This part holds one motor of a quadcopter. One shape should serve all four corners: 12,000 a year, at most €1 of material each.

Measure from the frame's centre, along the arm. The motor axis is at 137.5 mm. Motors use four M3 screws on 16 to 19 mm circles and need an 8 mm hole for the shaft clip. The root is clamped between two flat plates by M3 screws at 14.8 and 42.4 mm; a board screw, also M3, passes at 21.6 mm. Neighbouring roots meet this one at 90 degrees on both sides.

A broken arm must slide out lengthwise past the two inner screws and a 6 mm post centred 32.7 mm out and 11.1 mm aside. On the other side a strap slot, ending 20.4 mm out and 4.2 mm aside, must stay open.

It takes 15 N upward at the motor, and should survive a 100 N vertical knock.

At €1 of material I chose glass-epoxy laminate, 4 mm thick, with its warp along the arm, routed to outline. The shank is 15.2 mm wide, so its edge passes the post with 0.5 mm to spare.

Thrust acts 95 mm beyond the outer screw. Across that screw's hole 12.1 mm of width remains, so the stress is 15 x 95 / (12.1 x 4² / 6), about 45 MPa. Phenolic laminate of this thickness bears roughly 130, so the knock would break it, at about 44 N. It would also rise about 5 mm at full thrust. Carbon laminate would cure both, but costs too much.

So the sheet is glass-epoxy. The knock puts 100 x 95 / (12.1 x 4² / 6), about 295 MPa, on it. It bears about 340, so it breaks at about 115 N: enough, with little to spare. The rise is halved too. An arm takes about 40 g of sheet, some €0.40 at roughly €10 a kilo.

The root is an open fork, 3.1 mm wide, that slides off the two inner screws. It necks in beside the strap slot, which leaves one prong 2.3 mm wide. Its 90 degree point butts on the neighbours and squares the arm.

Four radial slots cover both motor circles. The pad is hooked on one side, so the arm is turned over for two corners, and both faces are chamfered.

The part in CadQuery (millimetres):

```python
"""Arm. Left and right arms are the same piece, turned over. The root's mitres butt on both neighbours, which squares the arm.

With its outer screw out and the screws in its fork slackened, it slides out past the standoff; top plate and boards stay on."""

import cadquery as cq
from math import cos, hypot, radians, sin, sqrt, tan

ARM_T = 4  # glass-epoxy laminate, with its warp along the arm (x)
EDGE = 0.3  # chamfer on the outline, the fork and the outer screw's hole, on both faces
SCREW_HOLE = 3.2  # fine clearance for M3
DIAGONAL = 275
MOTOR_X = DIAGONAL / 2
ARM_ANGLE = 45
ARM_W = 15.2
PAD_R = 14.6
PAD_BLEND = 45
HOOK_BACK_R = 48
HOOK_CREST = (MOTOR_X + 7, 14.7)
HOOK_BLEND = 35
HOOK_ANGLE = 45  # of the edge from throat to tip
HOOK_TIP_R = 0.6
HOOK_THROAT = (MOTOR_X + 13.2, 5.3)
HOOK_THROAT_R = 7
SHAFT_HOLE = 8
MOTOR_CIRCLES = (16, 19)  # standard M3 patterns of 22xx to 24xx motors: 16 x 16, 16 x 19, 19 x 19
MOTOR_SLOT_R = sum(MOTOR_CIRCLES) / 4
ROOT_FIT = 3.1  # close fit on M3, of the root's hole and of its fork; its play lets the four mitres butt
FORK_OVERRUN = 0.5  # past the stack's screw, so that a blow along the arm goes into the mitres
PRONG_R = 1  # rounds the fork's tips, as a lead-in
OUTER_SQUARE = 60  # outer arm screws, driven from above
STACK_SQUARE = 30.5  # standard 30.5 x 30.5 M3 flight controller stack
OUTER_X, STACK_X = (side / sqrt(2) for side in (OUTER_SQUARE, STACK_SQUARE))
STRAP_NOTCH = 15.5  # from the centre to the clamp's sides, which leave the lower strap slots free
STRAP_NOTCH_W = 22.5
STRAP_NOTCH_R = 3.5
NECK = [(24, -5.8, 12), (OUTER_X, -6.4, 0)]  # outer edge of ear and arm root: x, y, corner radius
NECK_BLEND = 10
ROOT_HOLES = [(OUTER_X, 0)]


def in_arm(x, y):
    """A point of the frame in the coordinates of the rear right arm."""
    c, s = cos(radians(ARM_ANGLE)), sin(radians(ARM_ANGLE))
    return x * c + y * s, y * c - x * s


def leaves(start, toward, center, radius):
    """The point where a line from a start inside a circle leaves it."""
    dx, dy = toward[0] - start[0], toward[1] - start[1]
    length = hypot(dx, dy)
    dx, dy = dx / length, dy / length
    fx, fy = start[0] - center[0], start[1] - center[1]
    along = fx * dx + fy * dy
    t = -along + sqrt(along**2 - fx**2 - fy**2 + radius**2)
    return start[0] + t * dx, start[1] + t * dy


def round_corners(plate, corners):
    """Rounds the plate's upright edges at corners (point, radius)."""
    for (x, y), radius in corners:
        plate = plate.edges(cq.selectors.NearestToPointSelector((x, y, ARM_T / 2))).fillet(radius)
    return plate


beyond_tip = (HOOK_THROAT[0] + PAD_R / tan(radians(HOOK_ANGLE)), HOOK_THROAT[1] + PAD_R)
motor = (MOTOR_X, 0)
hook_center = (HOOK_CREST[0], HOOK_CREST[1] - HOOK_BACK_R)

# corners of the outline
notch = in_arm(STRAP_NOTCH, STRAP_NOTCH_W / 2)
neck = NECK[0][:2]
ear = leaves(NECK[1][:2], neck, (OUTER_X, 0), ARM_W / 2)
pad = leaves((MOTOR_X, -ARM_W / 2), (OUTER_X, -ARM_W / 2), motor, PAD_R)
throat = leaves(HOOK_THROAT, beyond_tip, motor, PAD_R)
tip = leaves(HOOK_THROAT, beyond_tip, hook_center, HOOK_BACK_R)
back = leaves((MOTOR_X, ARM_W / 2), (OUTER_X, ARM_W / 2), hook_center, HOOK_BACK_R)

arm = (
    cq.Workplane("XY")
    # root, with its round ear
    .moveTo(0, 0)
    .lineTo(*in_arm(STRAP_NOTCH, 0))
    .lineTo(*notch)
    .lineTo(*neck)
    .lineTo(*ear)
    .threePointArc(
        (OUTER_X - ARM_W / 2 * sin(radians(15)), -ARM_W / 2 * cos(radians(15))),
        (OUTER_X, -ARM_W / 2),
    )
    .lineTo(*pad)
    # motor pad, with a long curved back that runs out in a hook
    .threePointArc((MOTOR_X, -PAD_R), throat)
    .lineTo(*tip)
    .threePointArc(HOOK_CREST, back)
    # shank and root
    .lineTo(ARM_W / 2, ARM_W / 2)
    .close()
    .extrude(ARM_T)
)
arm = round_corners(
    arm,
    [
        (notch, STRAP_NOTCH_R),
        (neck, NECK[0][2]),
        (ear, NECK_BLEND),
        (pad, PAD_BLEND),
        (back, HOOK_BLEND),
        (throat, HOOK_THROAT_R),
        (tip, HOOK_TIP_R),
    ],
)

# open fork round the inner arm screw and the board stack's screw
fork = (
    cq.Workplane("XY")
    .slot2D(2 * (STACK_X + FORK_OVERRUN) + ROOT_FIT, ROOT_FIT)
    .extrude(ARM_T)
)
arm = round_corners(
    arm.cut(fork),
    [((ROOT_FIT / 2, ROOT_FIT / 2), PRONG_R), ((ROOT_FIT / 2, -ROOT_FIT / 2), PRONG_R)],
)

root_holes = cq.Workplane("XY").pushPoints(ROOT_HOLES).circle(ROOT_FIT / 2).extrude(ARM_T)
arm = arm.cut(root_holes).faces("|Z").edges().chamfer(EDGE)

# motor seat
shaft_hole = cq.Workplane("XY", origin=(MOTOR_X, 0, 0)).circle(SHAFT_HOLE / 2).extrude(ARM_T)
motor_slots = (
    cq.Workplane("XY", origin=(MOTOR_X, 0, 0))
    .polarArray(MOTOR_SLOT_R, ARM_ANGLE, 360, 4)
    .slot2D((MOTOR_CIRCLES[1] - MOTOR_CIRCLES[0]) / 2 + SCREW_HOLE, SCREW_HOLE)
    .extrude(ARM_T)
)

result = arm.cut(shaft_hole).cut(motor_slots)
```
